- Link between elbow and wrist of a robot arm; it also houses the motor that bends the wrist. Datum: wrist centre, x forward, y across.
- Rear: reducer output at x = −270, pilot Ø70, sixteen M3 on Ø62, driven from the front. Seal track Ø80 from x = −274 to −260, for a thin stainless sleeve that is pressed on and takes the lip's wear.
- Wrist: Ø116, 78 mm wide, turns ±122.5° about y; its tail sweeps an 87 mm radius.
- One side: reducer flange Ø80 seated at y = −47, twelve M3 on Ø74. Other side: bearing stub seated at y = 47, hole Ø68, four M3 on Ø76. Both must line up.
- Motor: 40 mm square, 101 long, from y = −60 inward, at x = −135. It hangs on a plate outside the wall, held by four M4, 28 mm apart along x and 62 in height.
- Leads: in through the rear reducer, by a collar Ø40 with two M3 on Ø48; some go on along the prong and through the bearing stub to the wrist.
- Side covers seat at y = ±60.
- Bending up to 217 N m in work, and about 450 for an instant when the elbow hits its stop; twist 96.
- Coolant splash. 300 a year.

A closed box resists twist best, and here it must also hold a motor. I sand-cast it in A356 round one core: a round neck of Ø114 that grows into a body 120 mm wide, with 8 mm side walls and 6 mm above and below.

In front it forks. The gap is 81 mm, which leaves 1.5 mm on each side of the wrist, and ends at x = −104, 17 mm clear of the sweeping tail. The prongs are 19.5 mm thick and pocketed where nothing is bolted. Their two seats are finished in one clamping, so that they line up.

The rear flange is 14 mm thick. Its sixteen screws are driven from the front, so the wall behind the fork has a Ø72 window, wide enough for heads on a Ø62 circle. A rubber sealing cap, 72 x 7, is then pressed into it to keep the coolant from the motor. A window in one side wall lets the motor in; through the one opposite, its leads are plugged in.

The part in CadQuery (millimetres):

```python
"""Forearm."""

import math
import cadquery as cq

NECK_START = -260
FORK_HALF = 60
FORK_GAP = 40.5
FORK_GAP_END = -104
PRONG_R = 59
NECK_R, FORK_COVER_REAR, PRONG_EDGE = 57, -202, 2
FOREARM_ROWS = [(NECK_START, NECK_R, -NECK_R, NECK_R, 0, 2, 2), (-244, NECK_R, -NECK_R, 55.5, 0, 2.4, 2), (-228, 58, -56, 54.5, 0, 3.1, 2.2), (-214, 63, -55, 54, 0, 4.2, 3.4),
                (-197, 70, -54, 54, 0, 7, 7), (-120, 70, -54, 54, 0, 7, 7), (-10, 70, -54, 54, 0, 7, 7)]
ROOT_FACE, ROOT_WALL, TRACK_D, WINDOW_D = -270, 14, 80, 72
J5_SEAT = 47
J5_CENTRES = 135
PLATE_40 = (26, 39, 14, 31, 6, 4, 4.5)
ZERO_KEY = 4  # the gauge key that lies in both zero notches of a joint

# hat-type strain-wave units with their crossed-roller bearings
WAVE_20 = {"small": 70, "small_circle": 62, "small_count": 16}
WAVE_17 = {"outside": 80, "circle": 74, "count": 12, "small": 60}
PITCH = {3: 0.5, 4: 0.7, 5: 0.8, 6: 1, 8: 1.25, 12: 1.75, 20: 2.5}
CLEAR = {3: 3.4, 4: 4.5, 5: 5.5, 6: 6.6, 8: 9}
DRAFT = 1.2
SLOPE = math.tan(math.radians(DRAFT))


def rounded(x0, x1, y0, y1, radius):
    """A rectangle with round corners."""
    return (
        cq.Sketch()
        .push([((x0 + x1) / 2, (y0 + y1) / 2)])
        .rect(x1 - x0, y1 - y0)
        .reset()
        .vertices()
        .fillet(radius)
    )


def side(y):
    """The workplane across the arm at y, with the link's x and z as its axes."""
    return cq.Workplane("XZ", origin=(0, y, 0))


def inward(y):
    """The workplane across the arm at y that faces the arm's middle."""
    return cq.Workplane(cq.Plane((0, y, 0), (1, 0, 0), (0, -math.copysign(1, y), 0)))


def turned(points, axis):
    """A round piece about the arm's x or y axis, from its outline on the XY plane."""
    return cq.Workplane("XY").polyline(points).close().revolve(360, (0, 0, 0), axis)


def section(x, half, low, high, mid, n_low, n_high):
    """A link's outline across x. n: 2 is an ellipse, 7 nearly square. Flat backs fall away from the parting at y = 0."""
    fine = []
    for k in range(401):
        turn = math.pi / 2 - k * math.pi / 400
        reach, n = (high - mid, n_high) if turn > 0 else (low - mid, n_low)
        y = half * max(math.cos(turn), 0) ** (2 / n) if 0 < k < 400 else 0
        lean = math.copysign(SLOPE * min(n - 2, 1) * y, reach)
        fine.append(cq.Vector(x, y, mid + (reach - lean) * abs(math.sin(turn)) ** (2 / n)))
    run = [0]
    for a, b in zip(fine, fine[1:]):
        run.append(run[-1] + (b - a).Length)
    points = [fine[0]]
    for k in range(1, 18):
        s = run[-1] * k / 18
        i = sum(r <= s for r in run) - 1
        points.append(fine[i] + (fine[i + 1] - fine[i]) * ((s - run[i]) / (run[i + 1] - run[i])))
    points.append(fine[-1])
    ends = [(1, -SLOPE * min(n_high - 2, 1)), (-1, -SLOPE * min(n_low - 2, 1))]
    return cq.Wire.assembleEdges([
        cq.Edge.makeSpline([cq.Vector(x, hand * p.y, p.z) for p in points],
                           tangents=[cq.Vector(0, hand * y, z) * (run[-1] / 18) for y, z in ends],
                           parameters=list(range(19)), scale=False)
        for hand in (1, -1)
    ])


def even(rows, count):
    """Rows at even steps, on curves that pass through the given ones and never overshoot them."""
    steps = [math.hypot(b[0] - a[0], max(abs(v - u) for u, v in zip(a[1:4], b[1:4]))) for a, b in zip(rows, rows[1:])]
    rates = [[(v - u) / h for u, v in zip(a, b)] for a, b, h in zip(rows, rows[1:], steps)]
    slopes = [rates[0], *([2 * p * q / (p + q) if p * q > 0 else 0 for p, q in zip(a, b)] for a, b in zip(rates, rates[1:])), rates[-1]]
    out = []
    for i in range(count):
        s, k = i * sum(steps) / (count - 1), 0
        while k < len(steps) - 1 and s > steps[k]:
            s, k = s - steps[k], k + 1
        t, h = s / steps[k], steps[k]
        out.append([(1 + 2 * t) * (1 - t) ** 2 * a + t * (1 - t) ** 2 * h * p + t * t * (3 - 2 * t) * b + t * t * (t - 1) * h * q
                    for a, b, p, q in zip(rows[k], rows[k + 1], slopes[k], slopes[k + 1])])
    return out


def flowing(rows, count=20):
    """A smooth solid along x through rows."""
    return cq.Workplane(obj=cq.Solid.makeLoft([section(*row) for row in even(rows, count)]))


def forearm_body(half=FORK_HALF):
    prong_ends = turned([(0, -half), (PRONG_R, -half), (PRONG_R + half * SLOPE, 0), (PRONG_R, half), (0, half)], (0, 1, 0))
    return flowing(FOREARM_ROWS, 22).intersect(cq.Workplane("XY").box(700, 2 * half, 200)).union(prong_ends)


def fork_gap():
    return cq.Workplane("XY").placeSketch(rounded(FORK_GAP_END, 100, -FORK_GAP, FORK_GAP, 4)).extrude(80, both=True)


def on_gap_wall(edge):
    """Whether an edge lies wholly in one of the gap's two walls."""
    return all(abs(abs(edge.positionAt(t).y) - FORK_GAP) < 1e-3 for t in (0, 0.3, 0.6))


def forked(body):
    """The forearm's body with the gap between its prongs, whose inner edges are round."""
    return (
        body.cut(fork_gap())
        .edges()
        .filter(lambda e: e.geomType() != "LINE" and on_gap_wall(e))
        .fillet(PRONG_EDGE)
    )


ROOT_LIP = 4
COLLAR_CIRCLE = 48
FORK_END_WALL, FORK_WALL, CHANNEL_FLOOR = 7, 8, 47
WRIST_STUB_CIRCLE = 76
FORK_SPOTS = [(50, 0), *[(x, j * 42) for x in (-98, FORK_COVER_REAR + 11) for j in (-1, 1)]]
FORK_WINDOWS = {-1: (-J5_CENTRES - 31, -J5_CENTRES + 23, -23, 23), 1: (-184, -J5_CENTRES + 23, -30, 30)}
FORK_POCKETS = {-1: (-100, -48, -34, 34), 1: (-125, -20, -27, 27)}


def forearm_room():
    """The J5 motor's bay."""
    start, end = ROOT_FACE + ROOT_WALL + 2, FORK_GAP_END - FORK_END_WALL
    room = flowing([(start, 47, -47, 47, 0, 2, 2), (-244, 50, -50, 48, 0, 2.3, 2), (-227, 51, -50, 48, 0, 2.9, 2.2), (-212, 56, -49, 48, 0, 3.9, 3.2), (-195, 60, -48, 48, 0, 5, 5),
                    (end, 60, -48, 48, 0, 5, 5)], 24)
    room = room.intersect(cq.Workplane("XY").box(700, 2 * (FORK_HALF - FORK_WALL), 200))
    for hand in (1, -1):
        room = room.cut(side(hand * FORK_HALF).pushPoints(FORK_SPOTS[3:]).circle(13 / 2).extrude(hand * 16))
    return room


part = forked(forearm_body())
track = (
    cq.Workplane("YZ", origin=(ROOT_FACE - ROOT_LIP, 0, 0))
    .circle(TRACK_D / 2)
    .extrude(NECK_START - ROOT_FACE + ROOT_LIP)
    .faces("<X")
    .edges()
    .chamfer(1)
)
part = part.union(track).cut(forearm_room())

for hand, pocket in FORK_POCKETS.items():
    depth = FORK_HALF + 6 - CHANNEL_FLOOR - 0.9 * (hand > 0)
    part = part.cut(inward(hand * (FORK_HALF + 6)).placeSketch(rounded(*pocket, 10)).extrude(depth, taper=3))
part = part.cut(cq.Workplane("YZ", origin=(FORK_GAP_END + 1, 0, 0)).circle(WINDOW_D / 2).extrude(-FORK_END_WALL - 2))
for hand, window in FORK_WINDOWS.items():
    part = part.cut(inward(hand * FORK_HALF).placeSketch(rounded(*window, 6)).extrude(FORK_WALL + 1))

# milled round seats, with their lead-ins
lip, back = ROOT_FACE - ROOT_LIP, ROOT_FACE + ROOT_WALL
root_r = WAVE_20["small"] / 2
root_bore = turned([(lip, 0), (lip, root_r + 0.5), (lip + 0.5, root_r), (ROOT_FACE, root_r), (ROOT_FACE, 20.5), (ROOT_FACE + 0.5, 20),
                    (back, 20), (back, 69 / 2), (back + 4, 69 / 2), (back + 4, 0)], (1, 0, 0))
near_r, near_small = WAVE_17["outside"] / 2, WAVE_17["small"] / 2 + 1
fork_near = turned([(0, -FORK_HALF), (near_r + 0.5, -FORK_HALF), (near_r, -FORK_HALF + 0.5), (near_r, -J5_SEAT),
                    (near_small, -J5_SEAT), (near_small, -J5_SEAT + 8), (0, -J5_SEAT + 8)], (0, 1, 0))
fork_far = turned([(0, FORK_HALF), (43, FORK_HALF), (43, CHANNEL_FLOOR), (34.5, CHANNEL_FLOOR), (34, CHANNEL_FLOOR - 0.5),
                   (34, CHANNEL_FLOOR - 8), (0, CHANNEL_FLOOR - 8)], (0, 1, 0))
part = part.cut(root_bore).cut(fork_near).cut(fork_far)

# screw holes of the root
root = cq.Workplane("YZ", origin=(ROOT_FACE, 0, 0))
part = part.cut(root.polarArray(WAVE_20["small_circle"] / 2, 0, 360, WAVE_20["small_count"]).circle(CLEAR[3] / 2).extrude(ROOT_WALL))
part = part.cut(root.polarArray(COLLAR_CIRCLE / 2, 90, 360, 2).circle(3 / 2).extrude(ROOT_WALL))

# taps of the J5 flange and stub
part = part.cut(side(-J5_SEAT).polarArray(WAVE_17["circle"] / 2, 15, 360, WAVE_17["count"]).circle(3 / 2).extrude(FORK_GAP - J5_SEAT))
part = part.cut(side(CHANNEL_FLOOR).polarArray(WRIST_STUB_CIRCLE / 2, 45, 360, 4).circle(3 / 2).extrude(CHANNEL_FLOOR - FORK_GAP))

# blind M4 taps of the fork's covers
drill_r = (4 - PITCH[4]) / 2
drill_end = FORK_HALF - 9 - 2.5 * PITCH[4]
drill_tip = drill_end - drill_r * math.tan(math.radians(20))
for hand in (1, -1):
    tap = turned([(0, hand * FORK_HALF), (2, hand * FORK_HALF), (2, hand * (FORK_HALF - 9)), (drill_r, hand * (FORK_HALF - 9)),
                  (drill_r, hand * drill_end), (0, hand * drill_tip)], (0, 1, 0))
    for x, z in FORK_SPOTS:
        part = part.cut(tap.translate((x, 0, z)))

# taps of the J5 motor's plate and the earth screw
part = part.cut(
    cq.Workplane("XZ", origin=(-J5_CENTRES, -FORK_HALF, 0))
    .rarray(2 * PLATE_40[2], 2 * PLATE_40[3], 2, 2)
    .circle(4 / 2)
    .extrude(-FORK_WALL)
)
part = part.cut(side(FORK_HALF).pushPoints([(-150, 37)]).circle(4 / 2).extrude(FORK_WALL))

# zero notches
part = part.cut(side(NECK_R - 2).center(NECK_START + 1, 0).slot2D(8 + ZERO_KEY, ZERO_KEY).extrude(-3))
part = part.cut(side(FORK_GAP - 0.5).center(0, PRONG_R + 3.25).slot2D(5.5 + ZERO_KEY, ZERO_KEY, 90).extrude(FORK_GAP - 0.5 - FORK_HALF))

result = part
```
